- Last wheel of a toy servomotor's gear train; it drives a disc on each side and an axle through its middle.
- Datum: its axis z and the housing's middle plane.
- Driven by a 13-tooth gear, module 0.9, 25° pressure angle, 14.85 mm away, face z = ±2.2.
- Housing: inner faces at z = ±2.5, a wall at 10.4 mm radius, and bearing bores of 9.8 mm out to z = ±3.9.
- Each disc begins at 4.1 mm from the middle. It has a 7.4 mm square pocket with 1.5 mm corners, its mouth chamfered to 7.8 mm, floor at 9.6 mm. Two windows beside opposite flats have ledges at 7.75 mm.
- Axle: cross-shaped, 4.75 mm over 1.85 mm ribs.
- Load: 0.17 N m rated, 0.5 N m stalled, up to 171 rpm, greased.
- The discs must stay on when no axle is in.
- 300,000 a year.

The centre distance gives 2 × 14.85 / 0.9 − 13 = 20 teeth. At stall a tooth takes 0.5 / 0.009 = 56 N. Over a 4.4 mm face of module 0.9, with a form factor near 3, that is about 42 MPa. Acetal bears it for a short stall and slides well in the plain bores.

Journals of 9.6 mm reach out to 4.1 mm, where their shoulders seat the discs. Beyond them stand square spigots, 0.05 mm tighter than the pockets, to carry the torque without play.

Slits free a 1.6 mm wide tongue on two sides of each spigot. Its 0.35 mm barb snaps over the disc's ledge. The tongues bend into the cross hole, so an axle pushed in locks them.

Ring-shaped recesses in both faces thin the web to 1.8 mm, so the rim cools evenly. The mould parts in the middle of the teeth and two slides in each half, four in all, form the barbs. The gate is on one spigot's end, 0.6 mm short of the pocket's floor.

CAD program (FreeCAD, mm):

```python
"""Output gear. The last wheel, with a journal and a square spigot for a hub disc on each side.

Two slit tongues of each spigot bend into the cross hole and catch in the disc's windows; an axle then locks them"""

import FreeCAD as App
import Part
from FreeCAD import Vector
import math

CROSS_D, CROSS_RIB = 4.7, 1.8
GRIP = 0.05  # axles and spigots are this much larger than their holes; the kit's moulds are corrected until these faces hold 0.02
LEAD_IN = 0.6
DRAFT = 0.6
NOSE_H = 3.9
JOURNAL_D = 9.6
SPIGOT_W = 7.4
SPIGOT_H = 9
GEAR_RECESS_D = 14.2
SPIGOT_ROOT_CHAMFER, SNAP_W, SNAP_SLIT, SNAP_BARB, SNAP_AT, SNAP_LAND = 0.2, 1.6, 1, 0.35, 7.8, 0.2
PRESSURE_ANGLE = 25
BACKLASH = 0.16
OUTPUT_WHEEL = (0.9, 20)
MID_FACE = (-2.2, 2.2)
GEAR_PLAY = 0.2

ORIGIN = Vector(0, 0, 0)
X, Y, Z = Vector(1, 0, 0), Vector(0, 1, 0), Vector(0, 0, 1)


def polar(radius, angle, z=0):
    return Vector(radius * math.cos(math.radians(angle)), radius * math.sin(math.radians(angle)), z)


def drafted(x, y, start, end, radius=0, angle=DRAFT):
    """A rectangle extruded along Z from start to end, narrowing as it goes."""
    inset = abs(end - start) * math.tan(math.radians(angle))
    narrow = panel(x - 2 * inset, y - 2 * inset, end, radius - inset if radius else 0)
    return Part.makeLoft([panel(x, y, start, radius), narrow], True, True)


def post(diameter, start, end, angle=DRAFT):
    """A round post or hole along Z that has its diameter at start, and widens toward end."""
    length = abs(end - start)
    wide = diameter / 2 + length * math.tan(math.radians(angle))
    return Part.makeCone(diameter / 2, wide, length, Vector(0, 0, start), Vector(0, 0, end - start))


def panel(x, y, z, radius=0):
    """The outline of a centred rectangle at height z."""
    cx, cy = x / 2 - radius, y / 2 - radius
    corners = [Vector(cx, cy, z), Vector(-cx, cy, z), Vector(-cx, -cy, z), Vector(cx, -cy, z)]
    if not radius:
        return Part.makePolygon(corners + corners[:1])
    arcs = [Part.makeCircle(radius, c, Z, 90 * k, 90 * k + 90) for k, c in enumerate(corners)]
    edges = []
    for k in range(4):
        edges.append(Part.makeLine(arcs[k - 1].Vertexes[-1].Point, arcs[k].Vertexes[0].Point))
        edges.append(arcs[k])
    return Part.Wire(edges)


def cross_core(length):
    """Half of a cross hole: tight at z = 0, opening toward z = length."""
    tight = CROSS_RIB / 2
    wide = tight + length * math.tan(math.radians(DRAFT))
    outline = Part.makePolygon([
        Vector(-CROSS_D, -tight, 0),
        Vector(-CROSS_D, tight, 0),
        Vector(-CROSS_D, wide, length),
        Vector(-CROSS_D, -wide, length),
        Vector(-CROSS_D, -tight, 0),
    ])
    rib = Part.Face(outline).extrude(X * (2 * CROSS_D))
    ribs = rib.fuse(rib.rotated(ORIGIN, Z, 90)).removeSplitter()
    # the seam of the cone lies between two ribs
    return post(CROSS_D, 0, length).rotated(ORIGIN, Z, 45).common(ribs)


def gear_plan(module, teeth):
    """Involute teeth with round roots, one of them on +X."""
    pitch = module * teeth / 2
    base, tip, root = pitch * math.cos(math.radians(PRESSURE_ANGLE)), pitch + module, pitch - 1.25 * module

    def half(radius):
        involute = [math.tan(a) - a for a in (math.radians(PRESSURE_ANGLE), math.acos(min(base / radius, 1)))]
        return math.degrees((math.pi - BACKLASH) / (2 * teeth) + involute[0] - involute[1])

    foot = min(max(base, root + 0.25 * module), root + 0.45 * module)  # where the round of the root meets the flank
    radii = [max(base, foot), pitch, tip]
    edges = []
    for k in range(teeth):
        at = k * 360 / teeth
        rising = [polar(r, at - half(r)) for r in radii]
        falling = [polar(r, at + half(r)) for r in reversed(radii)]
        foot_start, foot_end = polar(foot, at - half(foot)), polar(foot, at + half(foot))
        if foot < base:
            edges.append(Part.makeLine(foot_start, rising[0]))
        edges.append(Part.Arc(*rising).toShape())
        edges.append(Part.makeLine(rising[-1], falling[0]))
        edges.append(Part.Arc(*falling).toShape())
        if foot < base:
            edges.append(Part.makeLine(falling[-1], foot_end))
        next_foot = polar(foot, at + 360 / teeth - half(foot))
        edges.append(Part.Arc(foot_end, polar(root, at + 180 / teeth), next_foot).toShape())
    return Part.Face(Part.Wire(edges))


def toothed(size, face):
    plan = gear_plan(*size)
    plan.translate(Vector(0, 0, min(face)))
    return plan.extrude(Vector(0, 0, max(face) - min(face)))


def spigot(more, end=SPIGOT_H):
    """A square that drives a hub disc, with a chamfer at its root."""
    root = NOSE_H + GEAR_PLAY
    lead = LEAD_IN / 2
    slope = math.tan(math.radians(DRAFT))
    sections = []
    for z, inset in (
        (root, 0),
        (end - lead, (end - lead - root) * slope),
        (end, (end - root) * slope + lead),
    ):
        width = SPIGOT_W + more - 2 * inset
        sections.append(panel(width, width, z, 1.5 - inset))
    square = Part.makeLoft(sections, True, True)
    foot = SPIGOT_W + 2 * SPIGOT_ROOT_CHAMFER
    return square.fuse(drafted(foot, foot, root, root + 0.5, 1.5 + SPIGOT_ROOT_CHAMFER, 30))


flat, root = SPIGOT_W / 2, NOSE_H + GEAR_PLAY

# snap barbs, their slopes end inside the spigot
barb_x = SNAP_W / 2 + 0.1
barb = Part.Face(Part.makePolygon([
    Vector(-barb_x, flat - 0.45, SNAP_AT),
    Vector(-barb_x, flat + SNAP_BARB, SNAP_AT),
    Vector(-barb_x, flat + SNAP_BARB, SNAP_AT + SNAP_LAND),
    Vector(-barb_x, flat - 0.21, SPIGOT_H - 0.3),
    Vector(-barb_x, flat - 0.45, SNAP_AT),
])).extrude(X * (2 * barb_x))

# slits beside the tongues
slit = drafted(SNAP_SLIT + 0.05, 2.8, SPIGOT_H, root)
slit_x, slit_y = (SNAP_W + SNAP_SLIT) / 2, flat - 0.4
slits = [slit.translated(Vector(i * slit_x, j * slit_y, 0)) for i in (-1, 1) for j in (-1, 1)]

snap = spigot(GRIP).multiFuse([barb, barb.mirror(ORIGIN, Y)]).cut(slits)
side = post(JOURNAL_D - 0.04, root, MID_FACE[1]).fuse(snap)

recess = post(GEAR_RECESS_D, 0.9, MID_FACE[1], 10).cut(post(JOURNAL_D + 1.4, MID_FACE[1], 0.9, 10))
core = cross_core(SPIGOT_H)

part = toothed(OUTPUT_WHEEL, MID_FACE).multiFuse([side, side.mirror(ORIGIN, Z)])
part = part.cut([recess, recess.mirror(ORIGIN, Z), core, core.mirror(ORIGIN, Z)])

result = part.removeSplitter()
Part.show(result)
```
